Design the left-hand bracket that joins the cable support of a rack panel to the panel's jack plate. Positions are (distance behind the front face, height above the panel's lower edge), in mm.

At the front it lies inside an upright 1.5 mm lap whose inner face is 217.5 from the panel's centreline. The lap has 3.1 holes at (18.5, 22) and (31.5, 12). Screw heads just inboard end 12.8 behind the front.

At the rear, the cable support's end face is 216 from the centreline, with tapped M3 holes at (121.5, 20.9) and (145.5, 20.9). That end face reaches down to height 17.5. The support's rear edge is at 153, and a flange there hangs to height 12; at height 16.5 it reaches 207 from the centreline.

The support puts 25 N downward on this bracket at 133.5. Screen currents pass through both joints. The rack is indoors and installers' hands work close by. We need 30,000 a year.

Lap and cable support leave a 1.5 mm gap between 216 and 217.5, which fixes the sheet. I choose DC01, tumbled for smooth edges and nickel plated so that both joints conduct.

The arm runs from 13.5, 0.7 clear of the screw heads, to 153. Its depth follows the bending: 27.5 mm at the front, where the two rivets need room, and 17 at the tail. At the start of the tail the stress is 25 x 49.5/(1.5 x 17²/6) = 17 MPa.

Sideways, a plain strip 17 x 1.5 has an I of only 4.8 mm⁴. A flange turned inward along the whole lower edge, 8.5 wide over the outside, raises that to about 180. Its inner edge is 209 from the centreline, so it clears the support's rear flange by about 1.6 mm.

It is blanked and formed first, then trimmed and pierced. The 3.4 holes for the support lie only 1.7 from the bend, and forming would pull them out of shape.

The model, in FreeCAD:

```python
"""Left arm. Deep at the front, narrow at the tail, with a flange drawn inward along its whole lower edge.
x runs back from the panel's front face, y up from its lower edge, and z inward from the arm's outer face,
which is 217.5 from the panel's centreline."""

import math

import FreeCAD as App
import Part
from FreeCAD import Vector

T = 1.5  # sheet; fills the gap between lap and cable support
BEND_R = 1  # inside radius
BEND_OUT = BEND_R + T
CORNER_R = 2
M3_CLEAR = 3.4
RIVET_HOLE = 3.1
DEPTH = 153
ARM_FRONT = 13.5  # clear of the screw heads just inboard of the lap
ARM_TOP, ARM_FOOT, ARM_TAIL = 32, 4.5, 15
SLOPE_FROM, SLOPE_TO, SLOPE_R = 50, 84, 15
ARM_FLANGE = 8.5  # width over the outside
RIVETS = [(18.5, 22), (31.5, 12)]  # through the jack plate's lap
BAR_W, BAR_TOP = 39, 27
BAR_Y = DEPTH - BAR_W / 2
BAR_SCREW_PITCH, BAR_SCREW_DROP = 24, 6.1  # drop: from the cable support's top to its tapped holes
BAR_SCREW_Z = BAR_TOP - BAR_SCREW_DROP
BAR_SCREWS = [(BAR_Y + side * BAR_SCREW_PITCH / 2, BAR_SCREW_Z) for side in (-1, 1)]


def upright_edges(shape):
    return [e for e in shape.Edges if e.BoundBox.ZLength > T]


def arm_outline(inset=0, over=20):
    """The arm's lower edge, moved inward by inset; the other three edges lie beyond the arm."""
    over -= inset
    front, rear, top = ARM_FRONT - over, DEPTH + over, ARM_TOP + over
    slope = math.atan2(ARM_TAIL - ARM_FOOT, SLOPE_TO - SLOPE_FROM)
    shift = inset * math.tan(slope / 2)  # keeps the sloping stretch inset by the same amount
    foot, tail = ARM_FOOT + inset, ARM_TAIL + inset
    points = [(front, top), (front, foot), (SLOPE_FROM - shift, foot), (SLOPE_TO - shift, tail),
              (rear, tail), (rear, top), (front, top)]
    return Part.Face(Part.makePolygon([Vector(x, y, inset) for x, y in points]))


def arm_form(inset, height):
    """The room inside the arm's outer face (inset 0) or inner face (inset T)."""
    form = arm_outline(inset).extrude(Vector(0, 0, height - inset))
    foot = [e for e in upright_edges(form) if abs(e.CenterOfMass.x - SLOPE_FROM) < T]
    form = form.makeFillet(SLOPE_R - inset, foot)  # foot of the slope
    head = [e for e in upright_edges(form) if abs(e.CenterOfMass.x - SLOPE_TO) < T]
    form = form.makeFillet(SLOPE_R + inset, head)  # head of the slope
    bend = [e for e in form.Edges if abs(e.CenterOfMass.z - inset) < 1e-4]
    return form.makeFillet(BEND_OUT - inset, bend)


shell = arm_form(0, ARM_FLANGE).cut(arm_form(T, ARM_FLANGE))
rivet_holes = [Part.makeCylinder(RIVET_HOLE / 2, ARM_FLANGE, Vector(x, y, 0)) for x, y in RIVETS]
screw_holes = [Part.makeCylinder(M3_CLEAR / 2, ARM_FLANGE, Vector(x, y, 0)) for x, y in BAR_SCREWS]

arm = Part.makeBox(DEPTH - ARM_FRONT, ARM_TOP, ARM_FLANGE, Vector(ARM_FRONT, 0, 0))
arm = arm.makeFillet(CORNER_R, [e for e in upright_edges(arm) if e.CenterOfMass.y > ARM_TOP / 2])
for hole in rivet_holes + screw_holes:
    arm = arm.cut(hole)
arm = arm.common(shell).removeSplitter()

result = arm
Part.show(result)
```
